This part carries current from a stack of three LR44 cells to a soldered lead in a small toy. It is used at both ends of the stack, so 400,000 a year.

Heights are from the body's seam, up positive. Each contact stands in an upright slot, 8.4 mm wide and 0.6 mm deep, with its floor at −8.2 and open at the top. A window at least 5.8 mm wide faces the cells, whose axis is at −5.8. At plus, the cell's flat end is 1.4 mm from the contact's face. At minus the distance is 2.8 mm, bridged by a coil spring of 5.6 mm outside and 4.8 mm inside diameter, which is soldered on and must sit centred. Cells are pushed in from below, across the contact.

Ribs of the upper shell come down to 5.6 over the middle at plus, and to 1.8 at 2.7 mm off centre at minus. The bay's roof is at 1.5, and the 30 AWG lead joins above it. Contact force is 1.6 to 2.7 N; hands and air may be damp.

At 400,000 a year, one stamping for both ends saves a tool. It is 0.4 mm DC01 steel, nickel plated against damp and for soldering.

The plate is 8 mm wide, which leaves 0.2 mm each side in the slot, and 9.8 mm high up to its shoulders. From there a 2.8 mm tag rises to 5.4, just under the rib at plus. At minus the other rib holds the shoulder. A 1.5 mm hole at 4.0 takes the lead, clear of the bay's roof.

The embossed pip is a cone 1.4 mm high, which is exactly the gap at plus. Its 45° flank lets the last cell slide past as it goes in. The foot is 4.3 mm across, so it centres the 4.8 mm bore of the spring at the other end. I set the pip at −5.0, a little above the cells' axis, to keep 1 mm of flat plate below the cone.

The part in build123d (millimetres):

```python
"""Cell contact. Origin on the plate's face at the pip's centre, 5.0 below the body's seam; x points up, z at the cells."""

from build123d import *

CONTACT_THICK, CONTACT_WIDE, CONTACT_Z, CONTACT_AXIS = 0.4, 8.0, (-8.2, 1.6), -5.0  # plate; the height of its pip and of the spring
CONTACT_TAG, CONTACT_HOLE_D, CONTACT_HOLE_Z, PIP_D, PIP_HIGH = (2.8, 5.4), 1.5, 4.0, 1.5, 1.4  # the tag's width and top
ON = (Align.CENTER, Align.CENTER, Align.MIN)


def contact_outline():
    """The corners of a contact, as (x, y, radius): the plate, and the solder tag that stands free above the bay."""
    (foot, shoulder), tip = (z - CONTACT_AXIS for z in CONTACT_Z), CONTACT_TAG[1] - CONTACT_AXIS
    half = [(foot, CONTACT_WIDE / 2, 0.6), (shoulder, CONTACT_WIDE / 2, 0.4), (shoulder, CONTACT_TAG[0] / 2, 0.4), (tip, CONTACT_TAG[0] / 2, 0.8)]
    return [(x, -y, r) for x, y, r in half] + half[::-1]


with BuildPart() as contact:
    with BuildSketch() as plate:
        Polygon(*[(x, y) for x, y, _ in contact_outline()], align=None)
        for x, y, r in contact_outline():
            fillet(plate.vertices().sort_by_distance((x, y, 0))[0], r)
        with Locations((CONTACT_HOLE_Z - CONTACT_AXIS, 0)):
            Circle(CONTACT_HOLE_D / 2, mode=Mode.SUBTRACT)
    extrude(amount=-CONTACT_THICK)
    Cone(PIP_D / 2 + PIP_HIGH, PIP_D / 2, PIP_HIGH, align=ON)
    with Locations((0, 0, -CONTACT_THICK)):
        Cone(PIP_D / 2 + PIP_HIGH, PIP_D / 2, PIP_HIGH, align=ON, mode=Mode.SUBTRACT)

result = contact.part
```
